- Holds a changeable title label on the spine of an office file and keeps it readable.
- Label: card, 48 x 110 x 0.3 mm, slid in from above by hand.
- It must not fall out when the file is tipped over.
- Sits on soft PVC film, 0.2 mm thick, glued to board. The flat part of the spine is 61 mm wide, with a hinge on either side that must stay free.
- Hands rub past it as the file is pulled off the shelf.
- Dry office light and temperature.
- 500,000 a year.

A label that must be read and changed asks for a clear window with an open top. Since the spine is soft PVC, the pocket is clear PVC too, and a high-frequency weld joins the two without adhesive.

It starts as a flat 56 x 114 mm rectangle of 0.3 mm film, cut with a steel-rule die. That leaves about 2.5 mm of flat spine on either side, so the welds stay off the hinges. The welding head presses down a 3.5 mm seam along both sides and the bottom, with a 14 mm break in the lower seam.

Between the side seams there are 49 mm for the 48 mm label. The room under the film is 0.26 mm high, 0.04 mm less than the card. The film is stretched over the label and holds it by friction.

The part in CadQuery (millimetres):

```python
"""Pocket."""

import cadquery as cq

BOARD = 2
POCKET_W = 56
POCKET_H = 114
SEAM = 3.5
SEAM_BREAK = 14
POCKET_T, LABEL_T, LABEL_PINCH = 0.3, 0.3, 0.04  # the flat film is stretched over the label and presses it
UP = (True, True, False)


def pocket_room(lift=0):
    """The room under the pocket, raised by lift; it runs out through the mouth at y = 0 and a break in the lower seam."""
    outline = (
        cq.Sketch()
        .rect(POCKET_W - 2 * SEAM, 2 * (POCKET_H - SEAM))
        .rect(SEAM_BREAK, 2 * (POCKET_H + SEAM))
        .clean()
    )
    return (
        cq.Workplane("XY", origin=(0, 0, lift))
        .placeSketch(outline)
        .extrude(LABEL_T - LABEL_PINCH, taper=60)
    )


pocket = (
    cq.Workplane("XY")
    .box(POCKET_W, 2 * POCKET_H, POCKET_T, centered=UP)
    .union(pocket_room(POCKET_T))
    .cut(pocket_room())
    .intersect(
        cq.Workplane("XY", origin=(0, -POCKET_H, 0))
        .box(POCKET_W, POCKET_H, 2 * BOARD, centered=(True, False, False))
    )
)

result = pocket
```
